Priming liquid from a plate dispenser runs out of a moving spout and has to be caught at the front of the deck. x is from the middle, y forward from the deck lip's face, z from the bench.

- Capacity: 100 ml or more, of water or ethanol.
- Spout: 8 mm across, at y 20, tip at z 65.5. It travels from x -164 to -11. At x -22 it is also drawn out forward.
- Deck lip: z 42 to 59, with M3 nuts at x -142 and -41, z 52.5.
- Two captive screws, 4.7 mm thick, run through the tank there. Their O-rings, at y 3.2 and 26.7, must stay sealed while the screws move 3.5 mm forward. A grip on each, 10 mm across and 13.5 mm long, lies inside the tank and makes the same move.
- Drain: a hose coupling with M8 thread, 13 mm across, pointing back past the housing's side at x -154.5.
- 500 a year.

The spout's travel sets the length. The trough inside runs from x -177 to -6, so the spout stays over it everywhere. It is milled from one block of polypropylene, which stands ethanol and has no seam to leak.

Wall thickness follows the screws. The rear wall is 8 mm and the front one 7 mm, so each O-ring is still in its bore after moving 3.5 mm. The 17 mm between them is the grip's 13.5 mm plus that move. Above z 59 the front wall thins to 3 mm, which widens the mouth.

A notch 3.5 mm deep in the front rim lets the spout out, 1 mm clear. Up to it the tank holds 82 + 26 + 20 = 128 ml in its three steps, or about 124 ml less corners and grips.

The left end passes the housing, so the drain at x -166 can point back beside it. Inside corners of 6.5 mm suit a cutter stout enough for 47 mm of depth.

CAD program (CadQuery, mm):

```python
"""Tank. Its rear face lies on y = 0 and forward is -y, so the brief's y 20 is y -20 here."""

import cadquery as cq

DECK_Z = 59
TROUGH_X = -22
TANK_X, TANK_DEEP, TANK_Z, TANK_WALL, TANK_BACK, TANK_FRONT = (-181, -3), 32, (18, 68), 3, 8, 7
TANK_SCREW_X = (-142, -41)
TANK_SCREW_Z = 52.5
TANK_BORE = 4.8
DRAIN_AT = (-166, 25.5)


def block(x, y, z):
    """A block from x[0] to x[1], from y[0] to y[1] and from z[0] to z[1]."""
    size = x[1] - x[0], y[1] - y[0], z[1] - z[0]
    return cq.Workplane("XY").box(*size, centered=False).translate((x[0], y[0], z[0]))


def holes(places, d, depth):
    return cq.Workplane("XZ").pushPoints(places).circle(d / 2).extrude(depth)


(left, right), (bottom, top) = TANK_X, TANK_Z
tank = (
    cq.Workplane("XZ")
    .polyline([(left, bottom), (right - 5, bottom), (right - 5, 47), (right, 47), (right, top), (left, top)])
    .close()
    .extrude(TANK_DEEP)
)
for end, front, floor in ((right - 5, TANK_FRONT, bottom + TANK_WALL), (right, TANK_FRONT, 47 + TANK_WALL), (right, TANK_WALL, DECK_Z)):
    pocket = block((left + 4, end - TANK_WALL), (front - TANK_DEEP, -TANK_BACK), (floor, top))
    tank = tank.cut(pocket.edges("|Z").fillet(6.5))
tank = tank.cut(block(TANK_X, (-4, 0), (DECK_Z, top)))
# lets the spout out forward at x -22
tank = tank.cut(block((TROUGH_X - 5, right - TANK_WALL - 2), (-TANK_DEEP, -TANK_DEEP / 2), (top - 3.5, top)))
tank = tank.cut(holes([(x, TANK_SCREW_Z) for x in TANK_SCREW_X], TANK_BORE, TANK_DEEP))
tank = tank.cut(holes([DRAIN_AT], 8, TANK_BACK))

result = tank
```
